- Holds the driven end of a ball screw inside a channel 60 mm wide. Datum: screw axis; x = 0 at the inner face, motor plate at x = 75.
- Bearings: a pair, 28 outside, filling x = 2 to 18. A retaining plate clamps their outer rings from x = 0 with M4 at (±13.5, ±13.5).
- Lock nut, 23 across, x = 23 to 31; coupling, 30 across, x = 33 to 68. Both need tools from above.
- Seat: 36 below the axis. M5 at x = 28 and 53, y = ±13, driven from above. 4 mm dowels standing 4 high at (10, 13) and (65, −13).
- Motor plate: 36 mm bore, M5 at (±18, ±17).
- Cover: rests 22 above the axis, M4 at x = 66, y = ±12. Its lips reach in to y = ±23.5, 15 to 18 above the axis.
- Axial load: 1.07 kN either way, 4.7 kN towards the motor in a runaway.
- 1,000 a year.

Foot, flanks and crown run the full 75 mm, so the blank is a 6061-T6 extrusion and only the working faces are machined, with the foot as datum. The flanks narrow to 45 mm above, which leaves 1 mm to the cover's lips.

The 28 mm bore is 18 deep and ends at a 24 mm shoulder, 3 mm thick. A runaway shears it with 4,700 / (π × 28 × 3) = 18 MPa.

A window from x = 21 to 60, 36 wide, opens from above over the lock nut and coupling. Its floor also gives the way to the four foot screws, whose heads sit on 8 mm of metal. The housing can therefore be unscrewed from above once the coupling is out, which reaches 15 mm to each side and covers the two screws at x = 53.

From the motor side a 32 mm bore clears the coupling by 1 mm. The spigot around it, 3 long, centres the motor plate. Dowel holes have 0.03 mm of play, so the housing lifts off its pins.

The model, in CadQuery:

```python
"""Bearing housing."""

import cadquery as cq

LENGTH = 585
AXIS_Z = 45  # screw and motor
LEAD_IN = 0.5  # chamfer of bores and spigots
PITCH = {3: 0.5, 4: 0.7, 5: 0.8}
CLEAR = {3: 3.4, 4: 4.5, 5: 5.5}
TAP_RUN_OUT = 3  # pitches of core hole beyond a blind thread
M5_COUNTERBORE = 9.5
M5_DEPTH = 10  # thread for the M5 screws
PAD_Z = 9  # milled pads under the housing
FOOT_SCREW_Y = 13  # screws and dowels of the bearing housing
FOOT_SEAT = 8  # metal under the heads of the screws that hold the housing down
DOWEL_D = 4
DOWEL_OUT = 4
SLIP = 0.03  # its play in the part that comes off it
LID_TOP = 69
LID_T = 2
LID_SCREW_END = 9
LID_SCREW_Y = 12
LID_THREAD = 7.5
LID_CORE = 17  # in the bearing housing the core hole runs out into the coupling's way
BEARING_W = 8
FIXED_BEARING_D = 28  # 7001
HOUSING_L = 75
HOUSING_HALF = 29.5
HOUSING_CROWN = 19.5  # half width of the face under the lid
HOUSING_CHEEK = (22.5, 13, 8.5)  # between the lid's lips: half width, where it meets the slope, radius there
HOUSING_SHOULDER_D = 24
WINDOW = (21, 60, 36, 7)  # over the lock nut, the coupling and the foot's screws: from, to, width, corner radius
WINDOW_FLOOR = -18
COUPLING_WAY_D = 32
SPIGOT_L = 3
FOOT_SCREW_X = (28, 53)
DOWEL_END = 10
RETAINER_SPIGOT = 2.5
RETAINER_GAP = 0.5  # off the housing, so that the screws clamp the outer rings whatever their width
RETAINER_SCREW = 13.5
RETAINER_THREAD = 9.5
FIT = 0.03  # play of the spigot in the motor plate
PLATE_BORE = 36
PLATE_SCREW = (18, 17)
HOUSING_X = LENGTH - HOUSING_L
BEARING_X = HOUSING_X - RETAINER_GAP + RETAINER_SPIGOT
SEAT_DEPTH = BEARING_X - HOUSING_X + 2 * BEARING_W
HOUSING_TOP = LID_TOP - LID_T - AXIS_Z  # the housing is drawn about the screw's axis
HOUSING_FOOT = PAD_Z - AXIS_Z
SIDES = (-1, 1)

HOUSING_FEET = [(x, s * FOOT_SCREW_Y) for x in FOOT_SCREW_X for s in SIDES]
HOUSING_DOWELS = [(DOWEL_END, -FOOT_SCREW_Y), (HOUSING_L - DOWEL_END, FOOT_SCREW_Y)]  # seen from below
HOUSING_LID_HOLES = [(HOUSING_L - LID_SCREW_END, s * LID_SCREW_Y) for s in SIDES]

# workplanes on the housing's faces, all looking outwards
BEARING_END = cq.Workplane("ZY")
MOTOR_END = cq.Workplane("YZ", origin=(HOUSING_L, 0, 0))
SPIGOT_END = cq.Workplane("YZ", origin=(HOUSING_L + SPIGOT_L, 0, 0))
CROWN = cq.Workplane("XY", origin=(0, 0, HOUSING_TOP))
FLOOR = cq.Workplane("XY", origin=(0, 0, WINDOW_FLOOR))
UNDERSIDE = cq.Workplane(cq.Plane((0, 0, HOUSING_FOOT), (1, 0, 0), (0, 0, -1)))


def core_depth(m, depth):
    return depth + TAP_RUN_OUT * PITCH[m]


def tap(points, m, depth, core=None):
    """A blind thread with its core hole."""
    return points.cboreHole(m - PITCH[m], m, depth, core or core_depth(m, depth))


def bore(points, d, depth):
    """A fitting bore with its lead-in."""
    return points.cskHole(d, d + 2 * LEAD_IN, 90, depth)


def housing_blank():
    """The extruded profile: it stands on the base's pads and carries the lid's flat middle."""
    half, (cheek, neck, blend) = HOUSING_HALF, HOUSING_CHEEK
    right = [
        (half, HOUSING_FOOT),
        (half, neck - (half - cheek)),
        (cheek, neck),
        (cheek, HOUSING_TOP - (cheek - HOUSING_CROWN)),
        (HOUSING_CROWN, HOUSING_TOP),
    ]
    left = [(-y, z) for y, z in reversed(right)]
    necks = cq.selectors.BoxSelector((0, -cheek - 1, neck - 1), (HOUSING_L, cheek + 1, neck + 1))
    return (
        cq.Workplane("YZ")
        .polyline(right + left)
        .close()
        .extrude(HOUSING_L)
        .edges("|X")
        .edges(necks)
        .fillet(blend)
    )


start, end, wide, corner = WINDOW
window = (
    cq.Workplane("XY", origin=((start + end) / 2, 0, WINDOW_FLOOR))
    .rect(end - start, wide)
    .extrude(HOUSING_TOP - WINDOW_FLOOR)
    .edges("|Z")
    .fillet(corner)
)

housing = (
    housing_blank()
    .copyWorkplane(MOTOR_END)
    .circle((PLATE_BORE - FIT) / 2)
    .extrude(SPIGOT_L)
    .faces(">X")
    .edges()
    .chamfer(LEAD_IN)
)
housing = housing.copyWorkplane(BEARING_END).pushPoints([(0, 0)]).hole(HOUSING_SHOULDER_D, HOUSING_L)
housing = bore(housing.copyWorkplane(BEARING_END).pushPoints([(0, 0)]), FIXED_BEARING_D, SEAT_DEPTH)
housing = bore(
    housing.copyWorkplane(SPIGOT_END).pushPoints([(0, 0)]),
    COUPLING_WAY_D,
    HOUSING_L + SPIGOT_L - end + corner,
)
housing = housing.cut(window)

retainer_holes = housing.copyWorkplane(BEARING_END).rarray(2 * RETAINER_SCREW, 2 * RETAINER_SCREW, 2, 2)
housing = tap(retainer_holes, 4, RETAINER_THREAD)
plate_holes = housing.copyWorkplane(MOTOR_END).rarray(2 * PLATE_SCREW[0], 2 * PLATE_SCREW[1], 2, 2)
housing = tap(plate_holes, 5, M5_DEPTH)
housing = (
    housing.copyWorkplane(FLOOR)
    .pushPoints(HOUSING_FEET)
    .cboreHole(
        CLEAR[5],
        M5_COUNTERBORE,
        WINDOW_FLOOR - HOUSING_FOOT - FOOT_SEAT,
        WINDOW_FLOOR - HOUSING_FOOT,
    )
)
housing = tap(housing.copyWorkplane(CROWN).pushPoints(HOUSING_LID_HOLES), 4, LID_THREAD, core=LID_CORE)

# reamed in the housing's foot, so that it lifts off the base's dowels
housing = bore(housing.copyWorkplane(UNDERSIDE).pushPoints(HOUSING_DOWELS), DOWEL_D + SLIP, DOWEL_OUT + 1)
housing = housing.copyWorkplane(UNDERSIDE).pushPoints(HOUSING_DOWELS).hole(DOWEL_D - 0.2, DOWEL_OUT + 2)

result = housing
```
